When a 190 g drone hits the ground nose-first, this part should touch before the rest of the body and soften the blow. It fits on the tip of a 3 mm metal plate, whose half outline has corners, rounded to 2, 3 and 4 mm in turn, at (2.4, −52.4), (4.8, −48.8) and (11, −47), in mm from the craft's centre with the nose towards −y. A threaded nut sits in the plate at (0, −49.4) for one countersunk M2 screw from below, with a head 3.8 mm wide and 1.2 mm high. The camera's guards stand at y = −53, and the craft also rests on this part, level with screw heads 1.3 mm below the plate. Pilots replace it themselves; plan for 300 a year in grit, grass and summer heat.

Only a soft material does this job, so the bumper is moulded in TPU. It wraps the plate's tip above and below, with 0.1 mm of play at the tip, and pushes on from the front. The front face stands at y = −54.4, 1.4 mm ahead of the camera's guards, with 1.9 mm of rubber before the metal, or 1.3 mm behind a shallow dent in its middle.

The floor drops to 1.3 mm below the plate, level with the other screw heads, so the craft stands even. That depth just takes the 1.2 mm head flush, in a conical seat. The body is widest, at 14.8 mm, in its middle row and tapers to front and rear. The mould parts on that row, neither half has an undercut, and a pin from below forms the screw hole. With a parallel floor and roof, the mouth would have no draft over its 6.1 mm and would grip the mould's core. So the roof rises toward the rear by 1°, which is 0.1 mm in all, and leaves 0.2 mm of play over the plate there. The floor stays flat, as the screw draws it against the plate.

The model, in CadQuery:

```python
"""Nose bumper."""

import math
import cadquery as cq

M2 = 2.0
M2_CLEAR = 2.2
BUTTON_H = 1.3
FLAT_D, FLAT_H = 3.8, 1.2  # ISO 7046 head
FLAT_RIM = FLAT_H - (FLAT_D - M2) / 2  # the head is round for the depth FLAT_RIM below its cone, and so is its seat
LIFT = BUTTON_H  # the craft stands on its screw heads and this bumper
DECK = 3.0
BUMPER_Y = -49.4
NOSE = [(2.4, -52.4, 2), (4.8, -48.8, 3), (11, -47, 4), (15.9, -47.6, 2.2), (15.9, -26.2, 4.3), (45.8, -39.5, 3)]
BUMPER_ROWS = [(-46.4, 5.8, -1.2, 4.3, 0.8), (-51.2, 7.4, -LIFT, 4.8, 1.4), (-54.4, 4.8, -0.2, 3.6, 0.6)]
BUMPER_PLAY, BUMPER_DENT = 0.1, (7.0, 2.0, 0.6)
MOUTH_DRAFT = 1.0  # degrees that the mouth's roof rises toward the rear, to free the mould's core


def whole(half):
    return half + [(-x, y, r) for x, y, r in reversed(half) if x]


def profile(corners):
    """A flat outline through corners (x, y, radius)."""
    outline = cq.Workplane("XY")
    for i, (x, y, r) in enumerate(corners):
        a, b = corners[i - 1], corners[(i + 1) % len(corners)]
        p = cq.Vector(x, y)
        u, v = (cq.Vector(a[0], a[1]) - p).normalized(), (cq.Vector(b[0], b[1]) - p).normalized()
        half = math.acos(u.dot(v)) / 2
        start, end = p + u * (r / math.tan(half)), p + v * (r / math.tan(half))
        outline = outline.lineTo(start.x, start.y) if i else outline.moveTo(start.x, start.y)
        if r:
            middle = p + (u + v).normalized() * (r / math.sin(half) - r)
            outline = outline.threePointArc((middle.x, middle.y), (end.x, end.y))
    return outline.close()


def bumper_body():
    body = cq.Workplane("XZ")
    for y, w, z0, z1, c in BUMPER_ROWS:
        body = (
            body.copyWorkplane(cq.Workplane("XZ", origin=(0, y, 0)))
            .polyline([(c - w, z0), (w - c, z0), (w, z0 + c), (w, z1 - c), (w - c, z1), (c - w, z1), (-w, z1 - c), (-w, z0 + c)])
            .close()
        )
    return body.loft(ruled=True)


def bumper_mouth():
    """The room for the bottom plate's nose, under a roof with draft."""
    nose = profile(whole([(x + BUMPER_PLAY, y - BUMPER_PLAY, r) for x, y, r in NOSE[:4]] + [(NOSE[4][0], NOSE[4][1], 0)]))
    room = nose.extrude(2 * DECK)
    lean = math.radians(MOUTH_DRAFT)
    roof = cq.Plane((0, NOSE[0][1] - BUMPER_PLAY, DECK + BUMPER_PLAY), (1, 0, 0), (0, math.sin(lean), -math.cos(lean)))  # faces down, to keep the room below it
    return room.intersect(cq.Workplane(roof).rect(100, 100).extrude(2 * DECK))


def bumper_screw_hole():
    section = [(0, -LIFT - 0.1), (FLAT_D / 2, -LIFT - 0.1), (FLAT_D / 2, FLAT_RIM - LIFT), (M2_CLEAR / 2, FLAT_RIM + (FLAT_D - M2_CLEAR) / 2 - LIFT), (M2_CLEAR / 2, 0), (0, 0)]
    return cq.Workplane("XZ", origin=(0, BUMPER_Y, 0)).polyline(section).close().revolve(360, (0, 0), (0, 1))


dent = (
    cq.Workplane("XZ", origin=(0, BUMPER_ROWS[-1][0], sum(BUMPER_ROWS[-1][2:4]) / 2))
    .rect(*BUMPER_DENT[:2])
    .extrude(-BUMPER_DENT[2])
    .edges("|Y")
    .fillet(0.4)
)

result = bumper_body().cut(bumper_mouth()).cut(dent).cut(bumper_screw_hole())
```
